Each end of a gripper hand needs a support for its two guide rods, which also stops the opening jaw. That makes two a hand and 600 a year.

Origin: the hand's centre, on the outside of its back, x along the rods. The rods are Ø5 at y ±9.5, z 16.75, and end at x 72. They are fixed elsewhere; this support must slide off them, so that the jaws can come out. It stands on a ledge at z 13 that runs from x 66.8 to the end wall at 72.5, with M2.5 threads at x 69.5, y ±14.5. Side walls are at y ±21.5 and the lid at z 23. The jaw's flat end must stop at x 66.5.

A rod presses up or down with 34 N, and the jaw can push against the stop with 38 N.

A plain block does all three jobs. Its inner face lies at x 66.5 and is the stop. Its outer face is at 72.4, which leaves 0.1 to the end wall, so it drops in without filing.

Loads are slight: 34 N on 5 × 5.5 mm of seat is about 1.2 MPa. Aluminium 6061 is ample, and position matters more than strength. Both rod seats are reamed to 5.02, a sliding fit, right through. They keep the rods parallel and let the block come off.

The height of 8 mm leaves 1.2 below each rod. It also puts the top at z 21, where M2.5 button heads, 1.4 high, clear the lid. The two screw holes run vertically beside the rods, with 1 mm of metal between, and the 36 width leaves 2 mm outside them. It is milled from bar and drilled in a jig.

CAD program (build123d, mm):

```python
"""Rod block. It holds the ends of the rods, and stops the opening jaw."""

from build123d import *

CLEARANCE = {1.6: 1.8, 2: 2.4, 2.5: 2.9, 3: 3.4, 4: 4.5, 5: 5.5}
BOND = 0.02
DRILL_POINT = 0.3  # height of a 118 degree point, in diameters
HAND_L = 150
HAND_WALL = 2.5
ROD_D = 5
ROD_Y = 9.5
ROD_Z = 16.75
CARRIAGE_X = (29.5, 66.5)
LEDGE_Z = 13
BLOCK_TOP = 21
BLOCK_PLAY = 0.1
ROD_BLOCK_X, ROD_BLOCK_W, ROD_BLOCK_SCREWS = (CARRIAGE_X[1], HAND_L / 2 - HAND_WALL - BLOCK_PLAY), 36, [(69.5, y) for y in (-14.5, 14.5)]
DOWN = (Align.CENTER, Align.CENTER, Align.MAX)


def level(z):
    return Plane.XY.offset(z)


def holes(face, points, d, depth, pointed=False):
    with Locations(face), Locations(*points):
        Cylinder(d / 2, depth, align=DOWN, mode=Mode.SUBTRACT)
        if pointed:
            with Locations((0, 0, -depth)):
                Cone(0, d / 2, DRILL_POINT * d, align=DOWN, mode=Mode.SUBTRACT)


def block(x, y, z, mode=Mode.ADD):
    with Locations((sum(x) / 2, sum(y) / 2, sum(z) / 2)):
        Box(abs(x[1] - x[0]), abs(y[1] - y[0]), abs(z[1] - z[0]), mode=mode)


RODS = [(y, ROD_Z) for y in (-ROD_Y, ROD_Y)]
ROD_SEAT_D = ROD_D + BOND
BLOCK_H = BLOCK_TOP - LEDGE_Z

with BuildPart() as holder:
    block(ROD_BLOCK_X, (-ROD_BLOCK_W / 2, ROD_BLOCK_W / 2), (LEDGE_Z, BLOCK_TOP))
    holes(Plane.YZ.offset(ROD_BLOCK_X[1]), RODS, ROD_SEAT_D, ROD_BLOCK_X[1] - ROD_BLOCK_X[0])
    holes(level(BLOCK_TOP), ROD_BLOCK_SCREWS, CLEARANCE[2.5], BLOCK_H)

result = holder.part
```
